Please design the barrel of a small single-acting air cylinder. Its lower end is z = 0.

Down there it stands in a flange socket 32.1 mm across and 4 mm deep. The top plate rests on its upper end at z = 51, with a 29.9 mm spigot reaching 1 mm inside. Both neighbours are 304 stainless. Both joints are permanent, and the lower one must be airtight.

The piston is made for a 30 mm bore. Its rubber lip measures 30.8 mm when free, and enters from below while a strong spring is being compressed. In use the lip's tip travels from z = 2 to z = 17, for 300,000 cycles with grease. Air under the piston reaches 5.5 bar; the top plate then pulls on the barrel with up to 346 N. The cylinder sees 150 °C during bakes. Output is 1,500 a year.

The bore and the socket leave a 1 mm wall: 30 mm inside, 32 mm outside. At 5.5 bar the hoop stress is 0.55 × 30 / 2 = 8.25 MPa, and the 346 N pull over 97 mm² adds under 4 MPa lengthwise. 304 stainless carries this easily, needs no coating and welds to both neighbours.

Entry of the lip is the delicate moment. A cone opens the lower end to 30.8 mm, the lip's free size, and narrows to the bore over 1.5 mm, about 15° a side. The rubber is folded in gradually, but the cone alone has no margin over the free lip. The socket's 0.1 mm play alone can set the barrel 0.05 mm off centre, and the lip would then touch a sharp edge at the mouth. That edge therefore has a 0.2 mm radius, which opens the mouth to about 31.1 mm, 0.15 mm a side beyond the free lip. The cone ends 0.5 mm below the lip's lowest working position.

The tube is turned and bored in one chucking, then faced to 51 mm. Heat from welding a flange round a thin wall can shrink the bore, so honing to Ra 0.4 comes after that weld. This gives the lip a round, smooth path.

The part in FreeCAD (millimetres):

```python
"""Cylinder tube."""

import FreeCAD as App
import Part
from FreeCAD import Vector

LEAD_IN, LEAD_D = 1.5, 0.8  # length of the 15 degree cone that the piston's lip passes over, and what it adds to the bore
MOUTH_ROUND = 0.2  # radius on the cone's mouth, so that the lip enters clear of a sharp edge
BODY_FLANGE_T = 5
BELLOWS_FLANGE_T = 4.5
BONNET_T = 16
CYL_FLANGE_T = 6
CYL_D = 32
CYL_HEIGHT = 49
TOP_T = 2
CYL_BORE = 30
CYL_SOCKET = 4
BODY_FLANGE_AT = 70
BODY_TOP = BODY_FLANGE_AT + BODY_FLANGE_T
BONNET_AT = BODY_TOP + BELLOWS_FLANGE_T
CYL_FLANGE_AT = BONNET_AT + BONNET_T
BOLTS_AT = CYL_FLANGE_AT + CYL_FLANGE_T
CYL_AT, TOP_AT = BOLTS_AT - CYL_SOCKET, BOLTS_AT + CYL_HEIGHT - TOP_T
CYL_LENGTH = TOP_AT - CYL_AT


def ring(bore, d, length, z=0):
    """A ring that rises from z."""
    base = Vector(0, 0, z)
    outer = Part.makeCylinder(d / 2, length, base)
    return outer.cut(Part.makeCylinder(bore / 2, length, base))


tube = ring(CYL_BORE, CYL_D, CYL_LENGTH)
tube = tube.cut(Part.makeCone((CYL_BORE + LEAD_D) / 2, CYL_BORE / 2, LEAD_IN))
mouth = [e for e in tube.Edges if isinstance(e.Curve, Part.Circle)
         and abs(2 * e.Curve.Radius - (CYL_BORE + LEAD_D)) < 0.01]
tube = tube.makeFillet(MOUTH_ROUND, mouth)

result = tube
Part.show(result)
```
